- Ties a free-standing column to the hall's concrete floor. Two swinging arms on the column take finished film rolls off a winding machine.
- Each arm, with its rolls, weighs up to 3,000 N, acting 755 mm from the column's axis. Both can point the same way, anywhere from the machine round to the front.
- The column ends in a flange 300 mm across and 20 mm thick. It has four M16 clearance holes on a 240 mm circle. On the same circle, turned back by 20°, four M16 levelling screws press down on this part.
- The floor takes M16 anchors.
- There is room for 900 mm from the axis on the side away from the machine. Rolls pass 175 mm above the floor.
- One per machine, so 60 a year.

Both loaded arms try to tip the column over the plate's edge, so its size matters more than its strength. With 600 × 560 mm the nearest edge is 280 mm from the axis, and the tipping moment is 6,000 N × (755 − 280) mm = 2.85 kNm. The farthest anchor holds against it from 378 mm behind that edge. On a plate only as large as the flange it would be 3.63 kNm, held from 248 mm.

The four anchors lie under the flange, on its 240 mm circle. Their holes are countersunk to 36 mm, so that nothing stands proud and the flange can sit flat. They are turned by 35°, which keeps them clear of the flange's bolts and of the spots where the levelling screws press.

The bolts screw into the plate itself, because nobody can reach a nut underneath. At 20 mm it gives M16 a full thread.

It is laser-cut from S235, drilled, tapped and painted.

CAD program (CadQuery, mm):

```python
"""Stand plate."""

import cadquery as cq

stand_size = (600, 560)
stand_t = 20
stand_circle = 240

result = (
    cq.Workplane("XY")
    .box(*stand_size, stand_t, centered=(True, True, False))
    .edges("|Z")
    .fillet(5)
    .faces(">Z")
    .workplane(origin=(0, 0, stand_t))
    .polarArray(stand_circle / 2, 0, 360, 4)
    .hole(16)
    .faces(">Z")
    .workplane(origin=(0, 0, stand_t))
    .polarArray(stand_circle / 2, 35, 360, 4)
    .cskHole(18, 36, 90)  # for M16 floor anchors under the flange
)
```
